A small electric motor sits in the neck of a plastic gearbox, and something has to keep it pushed home while pupils knock the car about. It should go on and come off by hand.

Distances run rearward from the motor's front face, which is also the back of the gearbox body. The motor is 25 long and 15.1 across its flats, has its rear edges rounded 1.5 and weighs 17 g. A round bush, 6.1 across and 1.6 high, stands in the middle of its rear face, with solder tabs 7 to either side. The neck's two flat faces are 17.2 apart and end at 10.7. Each has a hook 4 wide and 1.3 high, with its catching face at 4.7 and a ramp falling away to 7.3. Keep within 11 of the motor's axis across the flats. Take 20 g as the worst knock, which is 3.3 N. We need 40,000 a year.

Holding the motor without rattle asks for a part that stays in tension, so this is a U-shaped band in TPU that stretches over two hooks. It is moulded on edge, with slides for its openings.

A band moulded 0.35 short looks enough. Over the 20 mm from hook to motor back that is 1.75% stretch. With a grade of about 50 MPa stiffness, 0.0175 × 50 × 8 mm² × 2 legs would give roughly 14 N, but only if the band's back stayed straight. It doesn't: the legs pull 2.95 outside the flat of the motor's rear face, and the back bends first. At 3 × 50 × 0.43 mm⁴ / 2.95³ = 2.5 N/mm for each leg, 0.35 gives under 2 N in all, about half the worst knock, so such a band wouldn't keep the motor home.

The band is therefore moulded 1.5 short. Its bends take up 0.8 of that as they close on the motor. The other 0.7 stretches each half of the band, which counts as 33 long with its openings: 0.7 / 33 × 50 × 8 mm² × 2 legs is about 17 N, and still 8 N if half of it relaxes. Each leg takes half of the pull, so fingers can still draw it over its hook.

It is 0.8 thick, so the 1.3 hooks catch its full depth. The 10 mm width passes between the solder tabs with nearly 2 mm on each side. Windows 3 x 4.4 drop over the hooks, and a 6.3 hole clears the rear bush, so the band lies flat on the motor. Rounded front corners and 2 mm bends inside complete it.

The model, in build123d:

```python
"""Strap, as it lies on the gearbox. The origin is on the output shaft's axis and X, the motor's axis, points forward: the motor's front face is x = -26.3, and rearward is -X. Z runs across the flats."""

from build123d import *

CASE_T = 18.8
CASE_BACK = 26.3
NECK_WALL = 1
NECK_PLAY = 0.05
HOOK_X = -31
HOOK_L = 2.6
HOOK_W = 4
MOTOR_FLATS = 15.1
MOTOR_L = 25
MOTOR_BOSS_D = 6.1
STRAP_T, STRAP_W, STRAP_FRONT, STRAP_BEND = 0.8, 10, -28, 2
STRAP_PULL = 1.5  # it is moulded this much short: its bends take up 0.8, and the rest draws the motor into its seat
NECK_FLAT = MOTOR_FLATS / 2 + NECK_PLAY + NECK_WALL

back = STRAP_PULL - CASE_BACK - MOTOR_L
with BuildPart() as strap:
    with BuildSketch(Plane.XZ):
        for grow, mode in ((STRAP_T, Mode.ADD), (0, Mode.SUBTRACT)):
            with Locations((back - grow, 0)):
                RectangleRounded(2 * MOTOR_L, 2 * (NECK_FLAT + grow), STRAP_BEND + grow, align=(Align.MIN, Align.CENTER), mode=mode)
    extrude(amount=STRAP_W / 2, both=True)
    split(bisect_by=Plane.YZ.offset(STRAP_FRONT), keep=Keep.BOTTOM)
    fillet(strap.edges().filter_by(Axis.Z).group_by(Axis.X)[-1], STRAP_BEND)
    with Locations((HOOK_X, 0, 0)):
        Box(HOOK_L + 0.4, HOOK_W + 0.4, 2 * CASE_T, align=(Align.MAX, Align.CENTER, Align.CENTER), mode=Mode.SUBTRACT)
    with Locations(Location((back, 0, 0), (0, 90, 0))):
        Cylinder(MOTOR_BOSS_D / 2 + 0.1, 4 * STRAP_T, mode=Mode.SUBTRACT)

result = strap.part
```
